One of two upright side plates of a C-shaped press frame, 342 mm apart inside, welded to the cross members between them. Measure from the table's axis, toward the rear, and from the deck it stands on, upward. The press acts at 380 mm with 3 kN, shared by both plates; the head's floor lies at 630 mm, the frame's top at 970, its rear at 900. A table turns through the opening: a disc of 600 mm radius at 210 to 225 mm, bars of 559 mm radius down to 185, and screw heads down to 160. Round the disc a fixed hoop of 629 mm outer radius, at 205 to 225 mm, passes through the opening too. An unloading arm hangs outside with about 50 N m, which two upright ribs, welded to the plate's inner face at 285 and 484 mm, take down to the head's floor. Its rail has four M8 bolts, 44 mm apart level and 180 upright about a height of 825 mm, and must shift from 340 to 440 mm. A guard post is held outside by two M6 screws at 213 mm, 650 and 730 mm up. Valves, tubes and wires also need places on the plate. 200 a year.

The plate has to reach over and under a turning table and carry 1.5 kN round the opening. Cut by laser from 4 mm S235, it gets its outline and every hole in one step.

The column's front edge lies at 635 mm, behind disc and hoop, which leaves it 265 mm deep. Its bending moment is 1.5 kN x 388 mm = 580 N m; over 46,800 mm3, and with the direct pull, that makes 14 MPa; the lower jaw sees about 16. Under the table the lower jaw's edge lies at 150 mm, 10 below the screw heads, and rises in steps behind the bars. An 80 mm bevel with rounded corners fills the inner corner below the head.

Two level slots, 9 mm wide and 180 apart, let the rail shift by 100 mm. Valves screw into M4 threads in the plate itself, and two 44 mm holes pass tubes and wires.

CAD program (build123d, mm):

```python
"""Left cheek. The solid's origin is the lower rear corner of its inner face, on the deck; +y points to the rear, +z up.

The sketch counts y from the table's axis, but z from the floor, 590 below the deck.
"""

from build123d import *

RIGHT = (1, 0, 0)
SIDES = (-1, 1)
CLEAR = {3: 3.4, 4: 4.5, 5: 5.5, 6: 6.6, 8: 9, 10: 11, 12: 13.5}  # ISO 273, medium


def corners(a, b):
    return [(i * a, j * b) for i in SIDES for j in SIDES]


CAB_L = 1000
CAB_Y0 = -100
DECK = 590
CAB_Y1 = CAB_Y0 + CAB_L
CHEEK_EARTH = (720, 1130)
CHEEK_T = 4
HEAD_Y, HEAD_Z0, HEAD_Z1 = 200, 1220, 1560
THROAT_Y = 635
THROAT_BEVEL = 80
THROAT_BLEND = 45
JAW = [(THROAT_Y, 820), (603, 788), (560, 788), (560, 765), (535, 740), (205, 740), (205, DECK)]  # under the table, 25 or more clear of its bars
SUPPLY_SCREWS, CHECK_SCREWS = [(441, 1473), (441, 1523)], [(538, 1271), (538, 1311)]
FEED_AT = (-247, 767)
MANIFOLD_AT, MANIFOLD_SCREWS = (780, 1240), [(-65, 0), (65, 0)]
EJECTOR_AT, EJECTOR_SCREWS = (712, 1455), [(0, -22), (0, 22)]
BLEED_AT, BLEED_SCREWS = (745, 1400), [(0, -17), (0, 17)]
DUMP_AT = (FEED_AT[1], 1132)
DUMP_SCREWS = [(-27, 0), (27, 0)]
CHEEK_WAYS, CHEEK_WAY = [(690, 1310), (860, 1480)], 44  # tubes and wires into the valve box
AIR_UNIT_AT, AIR_UNIT_SCREWS = (791, 806), [(-6, 36), (-6, 58)]
GUARD_POST = 30
GUARD_Y = 198
POST_SCREW_ZS = (1240, 1320)
SLIDE_Y = 340
SLIDE_Z = 1415
SLIDE_BOLTS = corners(22, 90)
SLIDE_SLOT_YS = (SLIDE_Y + SLIDE_BOLTS[0][0], 462)


def circles(points, d):
    """Round holes in the current sketch."""
    with Locations(*points):
        Circle(d / 2, mode=Mode.SUBTRACT)


def moved(points, by):
    return [tuple(a + b for a, b in zip(p, by)) for p in points]


side = -1

with BuildPart() as plate:
    with BuildSketch(Plane.YZ.shift_origin((0, -CAB_Y1, -DECK))) as outline:
        bevel = [(THROAT_Y - THROAT_BEVEL, HEAD_Z0), (THROAT_Y, HEAD_Z0 - THROAT_BEVEL)]
        Polygon((CAB_Y1, DECK), (CAB_Y1, HEAD_Z1), (HEAD_Y, HEAD_Z1), (HEAD_Y, HEAD_Z0), *bevel, *JAW, align=None)
        fillet([v for v in outline.vertices() if (round(v.X), round(v.Y)) in bevel + JAW[:2]], THROAT_BLEND)
        circles([(GUARD_Y + GUARD_POST / 2, z) for z in POST_SCREW_ZS], CLEAR[6])
        if side > 0:
            circles(SUPPLY_SCREWS + CHECK_SCREWS, CLEAR[4])
        else:
            with Locations(*((sum(SLIDE_SLOT_YS) / 2, SLIDE_Z + z) for _, z in SLIDE_BOLTS[:2])):  # they set the arm fore and aft
                SlotCenterToCenter(SLIDE_SLOT_YS[1] - SLIDE_SLOT_YS[0], CLEAR[8], mode=Mode.SUBTRACT)
            circles([CHEEK_EARTH], CLEAR[6])
            circles(CHECK_SCREWS[1:], CLEAR[4])  # spare
            circles(moved(AIR_UNIT_SCREWS, AIR_UNIT_AT), CLEAR[5])
            circles(moved(MANIFOLD_SCREWS, MANIFOLD_AT) + moved(EJECTOR_SCREWS, EJECTOR_AT) + moved(DUMP_SCREWS, DUMP_AT) + moved(BLEED_SCREWS, BLEED_AT), 4)
            circles(CHEEK_WAYS, CHEEK_WAY)
    extrude(amount=side * CHEEK_T, dir=RIGHT)

result = plate.part
```
